This housing holds the left headlamp of a sewer robot, watertight to 2 m, on the front face of its lid. Seen from the front, and measured left from the centre line and up from the floor, the lid offers M3 threads at (34, 170.5), (53, 169) and (65.5, 146.5) and a 7 mm lead hole at (49.5, 152); the lamp, a 17.6 x 1.6 mm LED board behind a 20 x 2 mm window, shines forward from (53.5, 155). A level sits inboard up to 25.5, a housing lies below up to 137 and stands 24 mm out from the lid, the lid's outline ends at 70 with a 45 degree shoulder from (70, 158) up to its top at 175, and the turning arm leaves 40 mm in front of the lid; 60 a year.

The outline follows from the neighbours: 1 mm off the level, 0.5 mm above the housing below, flush with the lid's side and 0.5 mm above its top. In front it ends level with that housing, which makes it a prism 24 mm deep, so I mill the section and the window seat from the front in aluminium 6061, which also carries the LEDs' heat away.

The window lies in a 20 mm seat 2.5 mm deep, sunk 0.5 mm so that it does not scrape. Behind it an 18 mm bore goes down to 7.6 mm and takes the board, with 3.5 mm left for the LEDs. From the back a 7 mm hole brings the leads, with a recess for an 8 x 1.5 O-ring against the lid.

Three screws sink into 6.5 mm counterbores. The one at (53, 169) leaves only 0.75 mm of wall to the window seat, the thinnest place in the piece. The two outer upper corners are rounded to 8 mm.

The model, in FreeCAD:

```python
"""Left lamp housing. X = 0 is the centre line, with left toward -X, and Z = 0 is the floor; the lid's front face lies at Y = -56, and the lamp shines toward -Y."""

import math
import FreeCAD as App
import Part
from FreeCAD import Vector

Y = Vector(0, 1, 0)
HALF = 70
FRONT = -56
TOP_Z = 175
NOSE_SHOULDER_Z = 158
CREST_HALF = 25.5
FACE_Y = -80
ROLL_TOP = 137
LAMP, LAMP_SCREWS = (53.5, 155), [(34, 170.5), (53, 169), (65.5, 146.5)]
LAMP_WAY, LAMP_WAY_D = (49.5, 152), 7  # the lamp's plug passes it
LAMP_BOARD_DEPTH = 7.6
M3_COUNTERBORE = 6.5  # DIN 974


def ring_recess(bore):
    """For an O-ring of 1.5 cord that seals a joint face round a hole."""
    return (bore + 3, 1.15)


def at_y(y, spots):
    return [Vector(x, y, z) for x, z in spots]


def drill(shape, points, way, *steps):
    """Stepped holes that enter at the points, from the side that way points to.

    Each step is (diameter, depth), with the depth taken from the entry point.
    """
    for point in points:
        for d, depth in steps:
            shape = shape.cut(Part.makeCylinder(d / 2, depth, point, way * -1))
    return shape


def rounded_corners(points, radii):
    """A face with the given corners, each rounded to its radius."""
    arcs = []
    for i, (point, r) in enumerate(zip(points, radii)):
        to_last = (points[i - 1] - point).normalize()
        to_next = (points[(i + 1) % len(points)] - point).normalize()
        half_angle = to_last.getAngle(to_next) / 2
        setback = r / math.tan(half_angle)
        middle = (to_last + to_next).normalize() * (r / math.sin(half_angle) - r)
        arcs.append((point + to_last * setback, point + middle, point + to_next * setback))
    edges = []
    for i, arc in enumerate(arcs):
        edges.append(Part.Arc(*arc).toShape())
        edges.append(Part.LineSegment(arc[2], arcs[(i + 1) % len(arcs)][0]).toShape())
    return Part.Face(Part.Wire(edges))


side = -1

inner, foot, top = CREST_HALF + 1, ROLL_TOP + 0.5, TOP_Z + 0.5
corners = [(inner, foot), (HALF, foot), (HALF, NOSE_SHOULDER_Z), (HALF - (top - NOSE_SHOULDER_Z), top), (inner, top)]
section = rounded_corners(at_y(FRONT, [(side * x, z) for x, z in corners]), [1, 1, 8, 8, 2])
part = section.extrude(Y * (FACE_Y - FRONT))
part = drill(part, [Vector(side * LAMP[0], FACE_Y, LAMP[1])], -Y, (20, 2.5), (18, LAMP_BOARD_DEPTH))
part = drill(part, [Vector(side * LAMP_WAY[0], FRONT, LAMP_WAY[1])], Y, ring_recess(LAMP_WAY_D + 1), (LAMP_WAY_D, FRONT - FACE_Y - LAMP_BOARD_DEPTH))
part = drill(part, at_y(FACE_Y, [(side * x, z) for x, z in LAMP_SCREWS]), -Y, (M3_COUNTERBORE, 5.5), (3.4, FRONT - FACE_Y))

result = part
Part.show(result)
```
